At its rear end, the sliding box of a telescopic boom needs a piece that holds its hydraulic cylinder and keeps four corner pads from working out backwards. The box is 270 x 310 mm outside, the pads fill a 10 mm gap round it, and the box it slides in is 290 x 330 mm inside. The cylinder lies on the centreline: its 100 mm head goes in from the rear up to a 134 mm flange, 18 mm thick, with six holes for M8 screws on a 118 mm circle; it pulls back with 64 kN and can push forward with 106 kN, and ten pieces are needed a year. The draw-wire encoder that measures the stroke has its wire fastened to the piece's rear face, 65 mm left of the centreline and 80 mm above it, seen from the rear.

The larger force should not hang on screws. With the flange behind the plate, the push presses the two together, at about 19 MPa, and the six M8 screws take only the pull: 10.7 kN each.

The plate is 20 mm thick, so that a 35 mm screw has 17 mm of thread behind the flange. A 101 mm hole passes the cylinder's head.

The outline is 284 x 324 mm. It stands 7 mm proud of the box, enough to stop the pads, and stays 3 mm clear of the outer box. Its corners have a 27 mm radius.

An M4 tapped hole in the rear face, 10 mm deep, takes the screw that holds the encoder's wire; without it the plate would have nothing to fasten the wire to. It lies at x = 65 and y = 80 in the program.

I cut it by laser from S355, drill and tap it, and weld it to the box along the four flat sides only: a bead round the corners would hold the pads off the plate. Its bending under a stalled push is still to be tested.

CAD program (OpenSCAD, mm):

```openscad
// First heel plate.

$fn = 96;

WIDTH = 270;
DEPTH = 310;
CORNER_R = 20;
HEEL_RIM = 7;
END_T = 20;
REACH_HEAD_D = 100;
FLANGE_PCD = 118;
FLANGE_AT = [30 : 60 : 330];

CENTRAL = [0, 0, 270];
END_SENSOR = [65, 80];

eps = 0.01;

// Rectangle with round corners.
module panel(width, height, radius) {
    offset(r = radius)
        square([width - 2 * radius, height - 2 * radius], center = true);
}

module heel_outline() {
    panel(WIDTH + 2 * HEEL_RIM, DEPTH + 2 * HEEL_RIM, CORNER_R + HEEL_RIM);
}

module cylinder_seat(cylinder) {
    translate([cylinder[0], cylinder[1]]) {
        circle(d = REACH_HEAD_D + 1, $fn = 192);
        for (a = FLANGE_AT)
            rotate(cylinder[2] + a)
                translate([FLANGE_PCD / 2, 0])
                    circle(d = 8);
    }
}

module first_heel_plate() {
    difference() {
        linear_extrude(END_T)
            difference() {
                heel_outline();
                cylinder_seat(CENTRAL);
            }
        // M4 in the rear face, for the encoder's wire
        translate([END_SENSOR[0], END_SENSOR[1], -eps])
            cylinder(d = 4, h = 10 + eps);
    }
}

first_heel_plate();
```
